This part lies between a cast aluminium seat and the polyethylene floor of a vibrating bowl, and keeps the two from fretting. The seat's flat top is a ring segment about the machine's axis, from radius 128.9 to 165.1 mm. Its ends lie 0.9 mm inside a 35° sector, and its corners are rounded. The bowl's floor is 6 mm above the seat. It is flat from radius 126 to 147 mm, then curves up by 1.8 mm at radius 165. The bowl presses on this seat with about 560 N and shakes at 28.75 Hz. Water with compound, and some oil from the parts, can reach it. Yearly need: 2,000.

A flat piece of constant thickness is enough, so I cut it from 6 mm nitrile sheet with a steel-rule die, which costs little and needs no mould. Nitrile stands the oil.

The outline follows the seat, 1 mm inside its 35° sector and its 128 and 166 mm foot radii, so it runs from 129 to 165 mm and just stays on the drafted top. No edge overhangs to be peeled off. Corners of 3 mm match the seat.

Only the inner half touches the floor at rest: about 1,500 mm² carries 560 N, or 0.37 MPa, which is light for rubber. The outer half covers the metal, so that a bowl that leans meets rubber there as well. The pad is glued down.

The model, in CadQuery:

```python
"""Plate pad; z = 0 is its glued underside, and the machine's axis stands at x = -128."""

import math
import cadquery as cq

SEAT_IN_R = 128
SEAT_OUT_R = 166
SEAT_ARC = 35
SEAT_CORNER_R = 3
PAD_T, PAD_INSET = 6, 1


def seat_outline(arc, inset=0):
    """A bowl seat in plan, about +x."""
    r_in, r_out = SEAT_IN_R + inset, SEAT_OUT_R - inset
    # the straight sides run parallel to the radii, inset from them
    a_in = math.radians(arc / 2) - math.asin(inset / r_in)
    a_out = math.radians(arc / 2) - math.asin(inset / r_out)
    x_in, y_in = r_in * math.cos(a_in), r_in * math.sin(a_in)
    x_out, y_out = r_out * math.cos(a_out), r_out * math.sin(a_out)
    return (
        cq.Workplane("XY")
        .moveTo(x_in, -y_in)
        .threePointArc((r_in, 0), (x_in, y_in))
        .lineTo(x_out, y_out)
        .threePointArc((r_out, 0), (x_out, -y_out))
        .close()
    )


arc = SEAT_ARC

result = (
    seat_outline(arc, PAD_INSET)
    .extrude(PAD_T)
    .edges("|Z")
    .fillet(SEAT_CORNER_R)
    .translate((-SEAT_IN_R, 0, 0))
)
```
